A tilting camera pod sits at a quadcopter's nose, and its drive gear sticks up through the top plate. This part covers the gear and the gap above the pod.

Datum: centreline x = 0, nose toward -y, top plate's upper face z = 0, mm.

- The plate is 3 thick and ends at y = -123.
- M3 standoffs under the plate, tapped 9 deep, at (±15.5, -117.5) and (±14, -87.5) are free for its fixing.
- The gear spans x 6.7 to 10.3. Its axis is at y = -118, z = -8, and its radius is 9.75.
- The pod turns about y = -137, z = -17, with a radius of 12.75. The upper edge of its face is 16.5 from that axis and rises to 72 degrees above level. Its brackets reach up to z = -1.9.
- The lenses look up to 40 degrees above level, from 14 ahead of the pod's axis. Keep out of their view.
- The battery's pad begins at y = -75.
- Outdoor use; 12,000 a year.

The gear stands 1.75 mm above the plate, and the pod leaves an open gap ahead of it, so a single shell spans both. It runs from y = -140.5 to y = -76, just short of the battery's pad. With the pod tilted fully up, the hood's front edge lies about 14 mm above the lenses' axes and only 2 mm ahead of their faces, so it stays out of the view.

Behind the plate's edge the hood rests on the plate. Ahead of it the rim drops 1.7 mm lower and clears the pod's brackets by 0.2 mm.

Glass-filled nylon is moulded with 1.8 mm walls that lean 2 degrees. Four bosses stand on the plate over the standoffs, with 2.5 mm under each screw head. M3 x 12 screws then reach 6.5 mm into the standoffs. The bosses are 8.4 mm across, which leaves about 1 mm beside the gear. Shallow recesses, flutes and dimples mark the outside.

The model, in build123d:

```python
"""Hood. The top plate's upper face, the brief's z = 0, lies here at z = 42 (Z_DECK)."""

import math
from build123d import *

REST_H = 10
PLATE_T = 3
ARM_T = 6
POST_H = 20
Z_BOTTOM = REST_H
Z_ARM = Z_BOTTOM + PLATE_T
Z_ARM_TOP = Z_ARM + ARM_T
Z_TOP = Z_ARM_TOP + POST_H
Z_DECK = Z_TOP + PLATE_T
WALL = 1.8
DRAFT = 1
BORE_DRAFT = 0.6
M3_CLEAR = 3.2
HOOD_POSTS = [(15.5, -117.5), (14, -87.5)]
NOSE_Y = -123
RECESS = 0.8
HOOD_PLAN = [(7.8, -140.5), (13.3, -135), (14, -122.8), (18.5, -122.4), (21.5, -119), (21.5, -80), (17.5, -76)]
HOOD_ACROSS = [(26, 44.8), (18.6, 45.2), (17.2, 47.6), (15, 48), (7.7, 52.6)]
HOOD_ALONG = [(-145, 44.3), (-120, 52.2), (-97, 52.4), (-81, 45.4), (-72, 45.3)]
HOOD_LIP_Z, HOOD_SEAT = 40.3, 2.5
HOOD_SCOOP = [(4.6, -137.5), (9, -133.5), (5.4, -121.5)]
HOOD_DISH_Y, HOOD_DISH = -107, (9.6, 11)
HOOD_FLUTE_AT, HOOD_FLUTE = (19.2, -102), (19, 2.4)
HOOD_DIMPLES_AT, HOOD_DIMPLE, HOOD_DIMPLE_PITCH = (12.4, -107.5), (0.8, 1.8, 0.3), (1.4, 2.8)
HOOD_BOSS_D = 8.4  # 1 clear of the pinion
ON_FLOOR = (Align.CENTER, Align.CENTER, Align.MIN)


def lean(height, angle=DRAFT):
    return abs(height) * math.tan(math.radians(angle))


def both_sides(points):
    return [*points, *((-x, y) for x, y in points)]


def symmetric(half):
    """A whole outline from its left half."""
    return [*half, *((-x, y) for x, y in reversed(half))]


def rectangle(u0, u1, v0, v1):
    return [(u0, v0), (u1, v0), (u1, v1), (u0, v1)]


def inset(points, by):
    """The polygon with its sides moved inward; by is one distance, or one for each side."""
    by = by if isinstance(by, list) else [by] * len(points)
    sides = list(zip(points, [*points[1:], points[0]]))
    way = math.copysign(1, sum(a[0] * b[1] - a[1] * b[0] for a, b in sides))
    lines = []
    for (a, b), d in zip(sides, by):
        u, v = way * (a[1] - b[1]) / math.dist(a, b), way * (b[0] - a[0]) / math.dist(a, b)
        lines.append((u, v, u * a[0] + v * a[1] + d))
    return [((c * v - w * b) / (a * v - b * u), (a * w - u * c) / (a * v - b * u)) for (a, b, c), (u, v, w) in zip([lines[-1], *lines], lines)]


def outline(points, plane=Plane.XY, radius=0):
    with BuildSketch(plane) as sketch:
        with BuildLine():
            FilletPolyline(*points, radius=radius, close=True) if radius else Polyline(*points, close=True)
        make_face()
    return sketch.sketch


def drafted(points, plane, height, angle=DRAFT, mode=Mode.ADD, radius=0):
    """A prism on the plane that narrows as it leaves it; angle is one draft, or one for each side."""
    far = [lean(height, side) for side in angle] if isinstance(angle, list) else lean(height, angle)
    loft([outline(points, plane, radius), outline(inset(points, far), plane.offset(height), radius and radius - far)], ruled=True, mode=mode)


def pin(at, way, d, length, angle=BORE_DRAFT, mode=Mode.SUBTRACT):
    """A round boss or cored hole, d across at its start, that narrows along its way."""
    with Locations(Plane(at, z_dir=way)):
        Cone(d / 2, d / 2 - lean(length, angle), length, align=ON_FLOOR, mode=mode) if angle else Cylinder(d / 2, length, align=ON_FLOOR, mode=mode)


def level(z):
    return Plane.XY.offset(z)


UP = (0, 0, 1)


def hood_roof(under):
    with BuildPart() as roof:
        extrude(outline(inset(symmetric([(26, 30), *HOOD_ACROSS]), under), Plane.XZ), 150)
        extrude(outline(inset([(HOOD_ALONG[0][0], 30), *HOOD_ALONG, (HOOD_ALONG[-1][0], 30)], under), Plane.YZ), 30, both=True, mode=Mode.INTERSECT)
    return roof.part


def hood_body(under=0.0):
    with BuildPart() as body:
        drafted(inset(symmetric(HOOD_PLAN), under), level(HOOD_LIP_Z), 14, 2)
        add(hood_roof(under), mode=Mode.INTERSECT)
    return body.part


def hood_seat():
    with BuildPart() as seat:
        drafted(rectangle(-80, 80, NOSE_Y - 0.4, 0), level(HOOD_LIP_Z), Z_DECK - HOOD_LIP_Z, 5)
    return seat.part


def hood_room():
    with BuildPart() as room:
        add(hood_body(WALL))
        for x, y in both_sides(HOOD_POSTS):
            pin((x, y, HOOD_LIP_Z), UP, HOOD_BOSS_D, 12, -DRAFT)
    return room.part


with BuildPart() as hood:
    add(hood_body())
    add(hood_room(), mode=Mode.SUBTRACT)
    add(hood_seat(), mode=Mode.SUBTRACT)
    dish = rectangle(-HOOD_DISH[0] / 2, HOOD_DISH[0] / 2, HOOD_DISH_Y - HOOD_DISH[1] / 2, HOOD_DISH_Y + HOOD_DISH[1] / 2)
    for plan, ((y0, z0), (y1, z1)) in ((symmetric(HOOD_SCOOP), HOOD_ALONG[0:2]), (dish, HOOD_ALONG[1:3])):  # recesses with chamfered edges
        slope = Plane((0, y0, z0), (1, 0, 0), (0, z0 - z1, y1 - y0))
        drafted([(x, (y - y0) / slope.y_dir.Y) for x, y in plan], slope.offset(0.1), -RECESS - 0.1, 45, Mode.SUBTRACT, radius=1.5)
    with BuildPart(mode=Mode.SUBTRACT):  # a grid of dimples on each flank
        w, length, depth = HOOD_DIMPLE
        with BuildSketch(level(Z_DECK)), Locations(*both_sides([HOOD_DIMPLES_AT])), GridLocations(*HOOD_DIMPLE_PITCH, 3, 3):
            SlotOverall(length, w, rotation=90)
        extrude(amount=12)
        add(hood_roof(depth), mode=Mode.SUBTRACT)
    with BuildPart(mode=Mode.SUBTRACT):  # a flute in each ledge, between the screws
        (length, w), floor = HOOD_FLUTE, Z_DECK + HOOD_SEAT
        for x, y in both_sides([HOOD_FLUTE_AT]):
            drafted(rectangle(x - w / 2, x + w / 2, y - length / 2, y + length / 2), level(floor), 4, -3, radius=1)
    for x, y in both_sides(HOOD_POSTS):
        pin((x, y, Z_DECK + HOOD_SEAT), UP, 6.1, 10, -DRAFT)
        pin((x, y, Z_DECK), UP, M3_CLEAR + 0.1, HOOD_SEAT)

result = hood.part
```
